A belt-driven press hangs its motor through a window in a thick steel plate. The part wanted here carries the motor and lets the belt be tensioned.

Datum: motor axis on the thick plate's top face; x along the belt.

- Motor: 100 mm square face flush with z = 0, spigot 95 mm across and 3 mm high, four M8 threads on 115 mm at 45°.
- Window: 112 x 104 mm (x, y). Beside it, M8 threads at (±45, ±72).
- Travel: 6 mm each way along x.
- Belt: lower edge at z = 26.4.
- Cover: inner walls at y = ±90 and x = 73.
- Loads: belt pull of a few hundred newtons, 7 N m of torque, 6 kg of motor.
- Number: 12 a year.

A flat plate on top of the window does the job: the motor screws up against its underside, and the plate rests on the thick one.

It is 126 x 170 mm. At the sides it lands on 33 mm of steel beyond the window. Lengthwise it reaches x = 69 at full travel, inside the cover's 73.

Four slots, 9 mm wide with 12 mm between end centres, give the ±6 mm. They run along the belt, so the motor stays in line as it moves. A 95.3 mm hole centres the spigot.

At 9.53 mm thick, with 8 mm cap heads on top, everything stays below z = 17.6, clear of the belt. Friction under four M8 screws holds the setting easily against the belt.

Outline, slots and holes are all laser-cut in S235, so the plate needs no machining.

CAD program (OpenSCAD, mm):

```openscad
// Servo plate. Its slots let the belt be tensioned.

$fn = 192;

CLEAR = 9;  // ISO 273, medium, for M8
SERVO = 100;
SERVO_PILOT = 95;
SERVO_PCD = 115;
SERVO_PLATE_T = 9.53;
TENSION_SLOT = 12;
BOTH = [-1, 1];
eps = 0.01;

module rounded_rectangle(width, height, r) {
    offset(r) square([width - 2 * r, height - 2 * r], center = true);
}

module slot(length, d) {
    hull()
        for (u = BOTH)
            translate([u * length / 2, 0]) circle(d = d);
}

// Places on a bolt circle.
module circle_of(pcd, count, start = 0) {
    for (k = [0 : count - 1])
        rotate(start + k * 360 / count) translate([pcd / 2, 0]) children();
}

difference() {
    linear_extrude(SERVO_PLATE_T)
        rounded_rectangle(SERVO + 26, 170, 10);

    translate([0, 0, -eps])
        linear_extrude(SERVO_PLATE_T + 2 * eps) {
            circle(d = SERVO_PILOT + 0.3);
            for (u = BOTH, v = BOTH)
                translate([u * 45, v * 72]) slot(TENSION_SLOT, CLEAR);
            circle_of(SERVO_PCD, 4, 45) circle(d = CLEAR);
        }
}
```
